Design the arm that carries one sprung drive wheel of an indoor robot. One design must serve left and right; 3,000 a year.

Datum is the pivot axis, Y to the rear, Z up.
- Pivot: 10 mm pin in a fork 26.6 mm wide inside, with flanged bushes 12 mm outside and flanges 1 mm thick. The fork's plate and screw heads end 17.7 mm above the pivot, back to Y 35.
- Axle: at Y 90, Z 38.5; 16 mm, with flats 13 mm apart, top and bottom, over a length of 24.3 mm. A separate plate presses on the upper flat.
- Spring: 22 mm outside, 17 inside, standing at Y 134, Z 24. An 8 mm fixed rod runs down its middle. A rubber stop meets the arm from above there, another from below.

The arm swings 6.5 degrees each way, in a plate opening that ends at Y 154. The tyre's middle runs 51 mm to one side and can push up with 400 N; motor torque peaks at 12 N·m. Dry rooms, wet floors at times.

Pivot, axle and spring need three solid places joined by a light body, which suits a casting. At 3,000 a year a permanent mould pays, so the arm is gravity die-cast in A356. It parts on its middle plane and is symmetrical about it, so one arm fits both sides.

Both sides carry 1.5 mm of stock and are faced to 24 mm. With two 1 mm bush flanges that leaves 0.6 mm of play in the fork. The pivot is reamed to 12 mm.

The axle drops into a milled seat 16.1 mm wide, and its lower flat rests on the floor at Z 32, which takes the motor's torque. The top face is 0.2 mm below the axle's upper flat, so the plate clamps the axle and not the arm. Two M6 holes, 32 mm apart, take its screws.

The spring stands on an 8 mm thick nose. Its slot, 10 × 18 mm, lets the arm tilt round the rod. At full rise 400 × 90/134 = 269 N acts there, about 16 MPa beside the slot. Pockets leave a 10 mm web under the axle.

CAD program (CadQuery, mm):

```python
"""Swing arm."""

import math
import cadquery as cq

SIDES = (1, -1)  # left, right
WHEEL_D = 165
AXLE_Z = WHEEL_D / 2
AXLE_D = 16
AXLE_FLATS = 13
SWING_W = 24
PIVOT_Y = -90
PIVOT_Z = 44
BUSH_D = 12
CLAMP_PITCH = 32
NOSE_Z = 68
NOSE_T = 8
ROD_Y = 44
ROD_SLOT = (10, 18)


def tan(degrees):
    return math.tan(math.radians(degrees))


def block(x0, x1, y0, y1, z0, z1):
    return cq.Workplane("XY", origin=(x0, y0, z0)).box(x1 - x0, y1 - y0, z1 - z0, centered=False)


def outline(x, *points):
    """A polygon (to the rear, up) in the plane at that X; the third number rounds the corner."""
    wire = cq.Wire.makePolygon([cq.Vector(x, y, z) for y, z, _ in points], close=True)
    for y, z, r in points:
        corner = min(wire.Vertices(), key=lambda v: (v.Center() - cq.Vector(x, y, z)).Length)
        wire = wire.fillet2D(r, [corner])
    return wire


def prism(wire, depth, draft):
    """The outline drawn out along X and narrowing by the draft."""
    end = wire.offset2D(-abs(depth) * tan(draft), "intersection")[0].moved(cq.Location(cq.Vector(depth, 0, 0)))
    return cq.Workplane(obj=cq.Solid.makeLoft([wire, end]))


def tapped(d, pitch, thread, depth):
    """A blind tapped hole from Z = 0 downwards, with the drill's point."""
    core = (d - pitch) / 2
    return (
        cq.Workplane("XZ")
        .polyline([(0, 1), (d / 2, 1), (d / 2, -thread), (core, -thread), (core, -depth), (0, -depth - core * tan(31))])
        .close()
        .revolve(360, (0, 0, 0), (0, 1, 0))
    )


SWING_AXLE, SWING_ROD, SWING_DRAFT, SWING_STOCK = (-PIVOT_Y, AXLE_Z - PIVOT_Z), ROD_Y - PIVOT_Y, 2, 1.5
CLAMP_Z, CLAMP_GAP = SWING_AXLE[1] + AXLE_FLATS / 2, 0.2  # the clamp plate bears on the axle's upper flat, clear of the arm
NOSE_TOP, NOSE_ROOT, NOSE_TIP = NOSE_Z - PIVOT_Z, SWING_ROD - 14, SWING_ROD + 14
AXLE_SEAT, CLAMP_TAP, BOSS_R, WEB = AXLE_D + 0.1, (6, 1, 14, 19), 13, 10


def swing_arm_casting():
    """The arm as cast, parted at X = 0, with stock on both sides: pivot boss, axle block and the spring's nose."""
    axle, head, half = SWING_AXLE[0], CLAMP_Z - CLAMP_GAP + SWING_STOCK, SWING_W / 2 + SWING_STOCK
    nose_top, nose_low = NOSE_TOP + SWING_STOCK, NOSE_TOP - NOSE_T - SWING_STOCK
    side = outline(
        0,
        (NOSE_TIP, nose_top, 3), (NOSE_TIP, nose_low, 3), (NOSE_ROOT, nose_low, 10), (axle - 24, -BOSS_R, 30),
        (-BOSS_R, -BOSS_R, BOSS_R - 1), (-BOSS_R, BOSS_R, BOSS_R - 1),
        (axle - 29, BOSS_R, 6), (axle - 25, head, 3), (axle + 25, head, 3), (axle + 27, nose_top, 2),
    )
    pocket = [(axle + 12, 19, 3), (axle + 12, 11, 3), (axle - 20, -4, 3), (axle - 20, 19, 3)]
    casting = prism(side, half, SWING_DRAFT).union(prism(side, -half, SWING_DRAFT))
    for way in SIDES:
        casting = casting.cut(prism(outline(way * half, *pocket), -way * (half - WEB / 2), 5))
    return casting.edges().filter(lambda e: abs(abs(e.Center().x) - WEB / 2) < 1e-3).fillet(1.5)


axle, half, face = SWING_AXLE[0], AXLE_SEAT / 2, CLAMP_Z - CLAMP_GAP
arm = swing_arm_casting()
arm = arm.intersect(block(-SWING_W / 2, SWING_W / 2, -50, 200, -50, face))  # faces for the bushes, the axle's shoulders and the clamp
arm = arm.cut(block(-20, 20, axle - half, axle + half, CLAMP_Z - AXLE_FLATS, 60))  # seat of the axle
for way in SIDES:
    arm = arm.cut(tapped(*CLAMP_TAP).translate((0, axle + way * CLAMP_PITCH / 2, face)))
for z in ((NOSE_TOP, 40), (-20, NOSE_TOP - NOSE_T)):
    arm = arm.cut(block(-20, 20, NOSE_ROOT, 200, *z))  # seats of spring and rebound washer
arm = arm.cut(cq.Workplane("XY").center(0, SWING_ROD).slot2D(ROD_SLOT[1], ROD_SLOT[0], 90).extrude(30))
arm = arm.cut(cq.Workplane("YZ", origin=(-20, 0, 0)).circle(BUSH_D / 2).extrude(40))

result = arm
```
